A valve first opens by a crack. This piston gives that short push to a second piston.

Distances are from the cylinder's floor.
- Cylinder: 60 mm bore, O-ring 55 x 2.5. Its floor has a 20 mm bore, 7 mm deep to a chamfer, for an O-ring 16.5 x 2.
- An 11.95 mm stem runs through it, with a 14 x 1.2 mm ring against the second piston.
- A circlip's face at 10 mm ends the travel, which must be 2 mm.
- The second piston waits at 13 mm and must be pushed to 14.5 mm with 760 N.
- First air, 5 to 7 bar, enters through the cylinder wall beside the floor.
- Second air enters the 20 mm bore, 7 mm beyond the floor. It must get past the stem into the space between the pistons, even while they touch, and send this piston back.
- 2 million cycles; 1,500 pieces a year.

At 5 bar the ring between the 60 and 20 mm bores gives 0.5 × 2,513 = 1,257 N, well over the 760 N needed. Apart from one cross hole the part is all round shapes, so it is turned from 6061-T6 bar.

The disc is 59.7 mm across and 5.5 mm thick, so only its O-ring touches the cylinder. A 28 mm pad holds it 2.5 mm off the floor, which leaves room for the first air. Its far face then lies at 8 mm, 2 mm from the circlip.

A 22 mm pusher reaches on to 12.5 mm. It takes up 0.5 mm before it meets the second piston, and so moves that by 1.5 mm.

The 19.9 mm hub seals in the floor's bore. Its own 14.5 mm bore clears the 14 mm ring and leaves about 53 mm² round the stem for the second air. A 2 mm cross hole in the pusher lets that air out while the pistons touch.

CAD program (build123d, mm):

```python
"""Soft-start piston, at rest. z = 0 is the disc's far face; the cylinder's floor lies at z = 8, and the piston travels toward -z."""

from build123d import *

CYLINDER_D = 60
HUB_D = 20
PISTON_D, PISTON_T, PISTON_R, PISTON_GROOVE_D, PISTON_GROOVE_W = 59.7, 5.5, 0.3, 55.6, 3.2  # only the O-rings touch the cylinder
ROD_GROOVE_H = 1.75
ROD_GROOVE_W = 2.65
PUSHER_D, PUSHER_H, PAD_D, PAD_Z, HUB_SEAL_Z, HUB_Z, AIRWAY_D = 22, 4.5, 28, 8, 12, 14.5, 14.5
PLAY = 0.1
CROSS_HOLE_D = 2
SOFT_HUB = [(HUB_D - 0.7, HUB_Z), (HUB_D - PLAY, HUB_Z - 0.3), (HUB_D - PLAY, PAD_Z), (PAD_D, PAD_Z), (PAD_D, PISTON_T), (PISTON_D, PISTON_T, PISTON_R), (PISTON_D, 1)]
SOFT_PUSHER = [(PUSHER_D, -PUSHER_H), (PUSHER_D, 0), (PISTON_D, 0, PISTON_R), (PISTON_D, 1)]


def section(corners):
    """The half section that a turned outline encloses."""
    with BuildSketch() as half:
        Polygon(*[(c[0] / 2, c[1]) for c in dict.fromkeys(corners)], align=None)
        for d, z, radius in (c for c in corners if len(c) == 3):
            fillet(half.vertices().sort_by_distance((d / 2, z, 0))[0], radius)
    return Plane.XZ * half.face()


def to_axis(corners, bore=0):
    """The half section between an outline and the axis, or a plain bore."""
    return section([(bore, corners[0][1]), *corners, (bore, corners[-1][1])])


def groove(d, root_d, z, width):
    return to_axis([(root_d, z - width / 2), (root_d, z + width / 2)], d)


with BuildPart() as piston:
    revolve(to_axis(SOFT_HUB + SOFT_PUSHER[::-1], AIRWAY_D), Axis.Z)
    revolve(groove(CYLINDER_D, PISTON_GROOVE_D, PISTON_T / 2, PISTON_GROOVE_W), Axis.Z, mode=Mode.SUBTRACT)
    revolve(groove(HUB_D, HUB_D - 2 * ROD_GROOVE_H, HUB_SEAL_Z, ROD_GROOVE_W), Axis.Z, mode=Mode.SUBTRACT)
    with Locations(Pos(0, 0, -PUSHER_H / 2) * Rot(0, 90, 0)):
        Hole(CROSS_HOLE_D / 2)  # lets the second air out between the pistons while they touch

result = piston.part
```
